We need the cage that holds a loose M6 nut behind a rack post. Measure from the axis of the post's square hole. The hole is 9.5 mm square, the post 1.7 to 2.6 mm thick, and an identical cage sits 12.7 mm away along the post.

The nut is 11 mm square and 4.7 mm thick. Its underside is flat within 10 mm diameter, then rises at 20 degrees. It must shift at least 0.25 mm each way, never fall out or spin, and go in after the cage is finished. The M6 screw runs on past it.

A starting screw pushes the nut away from the post with 100 N, 3 mm off axis; a tight one pulls it toward the post with 3.75 kN. Installers fit and remove the cage from behind by thumb or a common hand tool, with 50 N at most, ten times over. Indoor air, 5,000,000 a year, and price decides.

The cage must be a spring, a box and a hook at once, so I make it from one strip of 0.4 mm C45 (standing for spring grades C50S to C67S). It is stamped and bent soft, hardened to 50 HRC, then zinc plated and baked.

Two walls carry the hooks. Their necks lean out by 25 degrees and span 9.8 mm at the front of the thinnest post. They therefore press on every post and draw the shoulders against it. Shoulder to lip is 2.8 mm, enough for 2.6 mm sheet.

The walls are 13.2 mm apart outside, so the nut stops them at about the steel's elastic limit. In the free cage, four end tabs leave the nut 0.35 mm each way; the wall bends leave 0.3 mm. A 7 mm hole passes the screw.

The base flexes, so beside the screw hole its ends are a smooth wave with 2 mm radii. Overall length is 12.5 mm, which clears the next cage by 0.2 mm when both sit centred.

The model, in FreeCAD:

```python
"""Cage."""

from math import cos, radians, tan
import FreeCAD as App
import Part
from FreeCAD import Vector

RACK_HOLE = 9.5
RACK_PITCH = 12.7  # between the closest holes
POST_MIN, POST_MAX = 1.7, 2.6
SHEET = 0.4
BEND_R = 1.5 * SHEET  # inside radius
CORNER_R = SHEET / 2  # corners of the blank
WIDTH = 13.2  # over the walls: the nut stops them at the spring's elastic limit
WALL_LENGTH = 11.3
LEAN = 4  # degrees that a free wall leans out
SHOULDER_Z = 6.2  # the face that lies on the back of the post
TAPER = 1.4  # run over which a wall narrows to its hook
NECK_SPAN = RACK_HOLE + 0.3  # free, at the front face of the thinnest post: the necks press on every post
NECK_LEAN = 25  # degrees; a straight slope draws the shoulders onto the post and lets their flats reach the hole's edge
HOOK_LENGTH = RACK_HOLE - 1
GRIP = POST_MAX + 0.2  # shoulder to lip: the least that snaps over the thickest post
LIP_SPAN = 12.6  # the lips pass the hole one at a time; the nut keeps them from passing together
LENGTH = RACK_PITCH - 0.2  # over the tabs, clear of the next cage
TAB_SPAN = 10.6  # over a pair of tabs
TAB_WIDTH = 1.8
TAB_HEIGHT = 2.8
RELIEF = 0.5  # slit between tab and wall, which keeps the tab's bend from tearing
EAR_APEX = 6.7  # where the flanks of an ear would meet
EAR_ANGLE = 40
EAR_R = 2  # the ear and the hollows beside it are one wave without a notch, since the base springs there
HOLLOW_X = 2.3  # where the flank turns into the hollow
HOLLOW_RISE = 14  # degrees, toward the tab
SCREW_HOLE = 7  # room for the screw's tip as the nut floats
OUTER_R = BEND_R + SHEET
MID_R = BEND_R + SHEET / 2
HEIGHT = SHOULDER_Z + GRIP + SHEET
KNEE_X, KNEE_Z = WIDTH / 2 - OUTER_R, SHOULDER_Z - OUTER_R  # centre of the bend from wall to shoulder
HEEL_X = KNEE_X - (KNEE_Z - OUTER_R) * tan(radians(LEAN))  # centre of the bend from base to wall
TAB_X = (TAB_SPAN - TAB_WIDTH) / 2
TAB_IN = TAB_X - TAB_WIDTH / 2
TAB_ROOT = LENGTH / 2 - OUTER_R
RELIEF_Y = TAB_ROOT - SHEET / 2  # end of the slit


def wing_line():
    """Corners of the sheet's middle line, from the middle of the base to the tip of a lip."""
    base, shoulder, lip = SHEET / 2, SHOULDER_Z - SHEET / 2, HEIGHT - SHEET / 2
    heel = HEEL_X + MID_R * tan(radians(90 - LEAN) / 2)
    knee = heel + (shoulder - base) * tan(radians(LEAN))
    touch = NECK_SPAN / 2 - SHEET / 2 / cos(radians(NECK_LEAN))
    neck = [(touch + (z - SHOULDER_Z - POST_MIN) * tan(radians(NECK_LEAN)), z) for z in (shoulder, lip)]
    corners = [(0, base), (heel, base), (knee, shoulder), *neck, (LIP_SPAN / 2, lip)]
    return [Vector(x, 0, z) for x, z in corners]


def end_line():
    """Corners of the base's end, from the ear through the hollow to the side of a tab."""
    hollow = EAR_APEX - HOLLOW_X * tan(radians(EAR_ANGLE))
    return [(0, EAR_APEX), (HOLLOW_X, hollow), (TAB_IN, hollow + (TAB_IN - HOLLOW_X) * tan(radians(HOLLOW_RISE)))]


def bent_sheet(corners, normal):
    """Section of the sheet, bent at the corners of its middle line."""
    runs = [(b - a).normalize() for a, b in zip(corners, corners[1:])]

    def side(offset):
        """Straight runs and bends on one side of the sheet."""
        shifts = [normal.cross(run) * offset for run in runs]
        edges = []
        start = corners[0] + shifts[0]
        for i, corner in enumerate(corners[1:-1]):
            half_turn = runs[i].getAngle(runs[i + 1]) / 2
            setback = MID_R * tan(half_turn)
            inward = (runs[i + 1] - runs[i]).normalize()
            centre = corner + inward * (MID_R / cos(half_turn))
            first = corner - runs[i] * setback + shifts[i]
            last = corner + runs[i + 1] * setback + shifts[i + 1]
            middle = centre - inward * first.distanceToPoint(centre)
            edges.append(Part.LineSegment(start, first).toShape())
            edges.append(Part.Arc(first, middle, last).toShape())
            start = last
        edges.append(Part.LineSegment(start, corners[-1] + shifts[-1]).toShape())
        return edges

    def end(point, run):
        """Cut end of the sheet."""
        shift = normal.cross(run) * (SHEET / 2)
        return Part.LineSegment(point + shift, point - shift).toShape()

    left, right = side(SHEET / 2), side(-SHEET / 2)[::-1]
    edges = left + [end(corners[-1], runs[-1])] + right + [end(corners[0], runs[0])]
    return Part.Face(Part.Wire(edges))


def upright_edges(shape):
    """Edges parallel to Z."""
    return [e for e in shape.Edges if abs(e.tangentAt(e.FirstParameter).z) > 0.99]


# one quarter: base, wall, shoulder, neck and lip in one section
wing = bent_sheet(wing_line(), Vector(0, 1, 0)).extrude(Vector(0, WALL_LENGTH / 2, 0))

# the wall narrows to the hook across the knee
reach = KNEE_Z - OUTER_R
taper_points = [
    Vector(BEND_R - TAPER, WALL_LENGTH / 2, -reach),
    Vector(BEND_R, HOOK_LENGTH / 2, -reach),
    Vector(HEIGHT, HOOK_LENGTH / 2, -reach),
    Vector(HEIGHT, WALL_LENGTH / 2, -reach),
]
taper = Part.Face(Part.makePolygon(taper_points + taper_points[:1])).extrude(Vector(0, 0, 2 * reach))
taper.Placement = App.Placement(Vector(KNEE_X, 0, KNEE_Z), App.Rotation(Vector(0, 1, 0), -135))
wing = wing.cut(taper)
lip_corner = Vector(LIP_SPAN / 2, HOOK_LENGTH / 2, HEIGHT - SHEET / 2)
lip_edge = min(wing.Edges, key=lambda e: e.CenterOfMass.distanceToPoint(lip_corner))
wing = wing.makeFillet(CORNER_R, [lip_edge])

# retaining tab, with a slit toward the wall
slit = Part.makeBox(RELIEF, TAB_HEIGHT, OUTER_R, Vector(TAB_SPAN / 2, RELIEF_Y, 0))
slit = slit.makeFillet(CORNER_R, upright_edges(slit))
tab_room = Part.makeBox(TAB_WIDTH + RELIEF / 2, TAB_HEIGHT, OUTER_R, Vector(TAB_IN, TAB_ROOT, 0))
middle_room = Part.makeBox(TAB_IN, LENGTH, OUTER_R)
tab_line = [
    Vector(TAB_IN, RELIEF_Y, SHEET / 2),
    Vector(TAB_IN, (LENGTH - SHEET) / 2, SHEET / 2),
    Vector(TAB_IN, (LENGTH - SHEET) / 2, TAB_HEIGHT),
]
tab = bent_sheet(tab_line, Vector(1, 0, 0)).extrude(Vector(TAB_WIDTH, 0, 0))
tab_corners = [
    e for e in tab.Edges
    if e.CenterOfMass.z > TAB_HEIGHT - 0.1 and abs(e.CenterOfMass.x - TAB_X) > TAB_WIDTH / 4
]
tab = tab.makeFillet(CORNER_R, tab_corners)
wing = wing.cut(slit).cut(tab_room).cut(middle_room).fuse(tab).removeSplitter()

# the middle of the base, which ends in a round ear
right = end_line() + [(TAB_IN, TAB_ROOT), (TAB_X, TAB_ROOT), (TAB_X, 0)]
left = [(-x, y) for x, y in right[:0:-1]]
outline = [Vector(x, y, 0) for x, y in left + right]
middle = Part.Face(Part.makePolygon(outline + outline[:1])).extrude(Vector(0, 0, SHEET))
tab_sides = [
    e for e in upright_edges(middle)
    if abs(e.CenterOfMass.x) > HOLLOW_X + 0.1 and 0.1 < e.CenterOfMass.y < TAB_ROOT - 0.1
]
middle = middle.makeFillet(CORNER_R, tab_sides)
wave = [e for e in upright_edges(middle) if abs(e.CenterOfMass.x) < HOLLOW_X + 0.1]
middle = middle.makeFillet(EAR_R, wave)

half = middle.fuse(wing).fuse(wing.mirror(Vector(0, 0, 0), Vector(1, 0, 0))).removeSplitter()
cage = half.fuse(half.mirror(Vector(0, 0, 0), Vector(0, 1, 0)))
cage = cage.cut(Part.makeCylinder(SCREW_HOLE / 2, SHEET))

result = cage.removeSplitter()
Part.show(result)
```
